A robot of up to 1,250 kg is moved by lift truck. Four upright steel plates with windows take the tines, and each needs a foot that joins it to the base casting. That foot is your part: 4,000 a year.

Measure from the centre of the casting's pad. The pad is flat, 92 × 76 mm, of ductile iron 36 mm thick, and may be tapped right through. The upright plate is 20 mm thick and stands across the middle of the pad's long side; its lower edge is 68 mm long. Plate and foot may be joined for good, but the pair must come off the robot with hand tools.

Count on two of the four carrying everything, so 6.1 kN upward on each. Splashing water is possible.

The foot is a rectangle of 88 × 72 × 15 mm with 10 mm corners, 2 mm inside the pad all round. S355 welds well, so the upright is fillet-welded on and the pair zinc-plated afterwards.

Two M16 screws pass through 17.5 mm holes, 27 mm to either side of the middle. That spacing is set by the heads: 24 mm across, they end 5 mm short of the upright plate, which leaves room for the weld. On the outside they stay 5 mm within the edge.

Between the screws the foot bends like a short beam: 6.1 kN × 54 mm / 4 = 82 N m, on 72 × 15² / 6 = 2.7 cm³, gives 30 MPa. Outline and holes are flat work for the laser, with no machining after it.

The part in CadQuery (millimetres):

```python
"""Fork sole."""

import cadquery as cq

CLEARANCE = {16: 17.5}

FORK_SPOTS = [(-27, 0), (27, 0)]
FORK_SOLE = 15

result = (
    cq.Workplane("XY")
    .rect(88, 72)
    .extrude(FORK_SOLE)
    .edges("|Z")
    .fillet(10)
    .faces(">Z")
    .workplane(origin=(0, 0, FORK_SOLE))
    .pushPoints(FORK_SPOTS)
    .hole(CLEARANCE[16])
)
```
